We need insulation between the lid of a 100 °C oven and the circuit board in front of it. The lid is flat, and the board's underside is 7 mm above it, with solder tails hanging 1.2 mm below the board.

Three hex standoffs, 6 mm across flats, join lid and board. From the oven's axis they stand at (0, 23.8) and (±16.66, -17) mm. They are in place before the insulation goes on. A flat row of seven wires, about 10.5 mm wide, comes up through the lid at (-17, 0). The oven's side insulation has a 57.5 mm bore and stands 5 mm above the lid, so this piece sits inside it.

It carries no load. Quantity is 3,000 a year.

Melamine foam stands the 100 °C lid and cuts cleanly with a steel-rule die. At 5 mm thick it ends level with the side insulation and stays 0.8 mm below the solder tails. It passes about 0.035 W/mK × 0.0023 m² / 0.005 m = 0.016 W/K, or 0.8 W with 50 K across it.

The disc is 57.5 mm across, to fill the bore of the side insulation. The standoffs pass through 7.5 mm notches that run out to the rim. Closed holes there would leave a web of only 28.75 - 23.8 - 3.75 = 1.2 mm, which would tear in cutting or fitting. The wires have a closed 11.5 mm hole, since 6 mm of foam remains outside it.

CAD program (FreeCAD, mm):

```python
"""Lid foam."""

import math

import FreeCAD as App
import Part
from FreeCAD import Vector

DSUB_Y = -17
POST_PITCH = 33.32
CAN_D = 57
CABLE_AT = (-17, 0)
HEATER_T = 0.25
LID_FOAM, FOAM_HOLES = 5, (7.5, 11.5)
COLUMN_Y = 23.8
WRAP_R = CAN_D / 2 + HEATER_T
POSTS = [(k * POST_PITCH / 2, DSUB_Y) for k in (-1, 1)]
COLUMNS = [(0, COLUMN_Y), *POSTS]  # the three standoffs


def notch(x, y):
    """A slot with its round end at (x, y), running outwards past the rim."""
    r = FOAM_HOLES[0] / 2
    length = 0.4 * math.hypot(x, y)
    sides = Part.makePolygon([Vector(0, -r, 0), Vector(length, -r, 0), Vector(length, r, 0), Vector(0, r, 0)])
    end = Part.Arc(Vector(0, r, 0), Vector(-r, 0, 0), Vector(0, -r, 0)).toShape()
    slot = Part.Face(Part.Wire(sides.Edges + [end])).extrude(Vector(0, 0, LID_FOAM))
    slot.Placement = App.Placement(Vector(x, y, 0), App.Rotation(Vector(0, 0, 1), math.degrees(math.atan2(y, x))))
    return slot


disc = Part.makeCylinder(WRAP_R, LID_FOAM)
disc.rotate(Vector(0, 0, 0), Vector(0, 0, 1), 90)  # the seam falls in the notch at +y

notches = [notch(x, y) for x, y in COLUMNS]  # notches, open to the rim
cable_hole = Part.makeCylinder(FOAM_HOLES[1] / 2, LID_FOAM, Vector(*CABLE_AT, 0))

result = disc.cut(notches + [cable_hole])
Part.show(result)
```
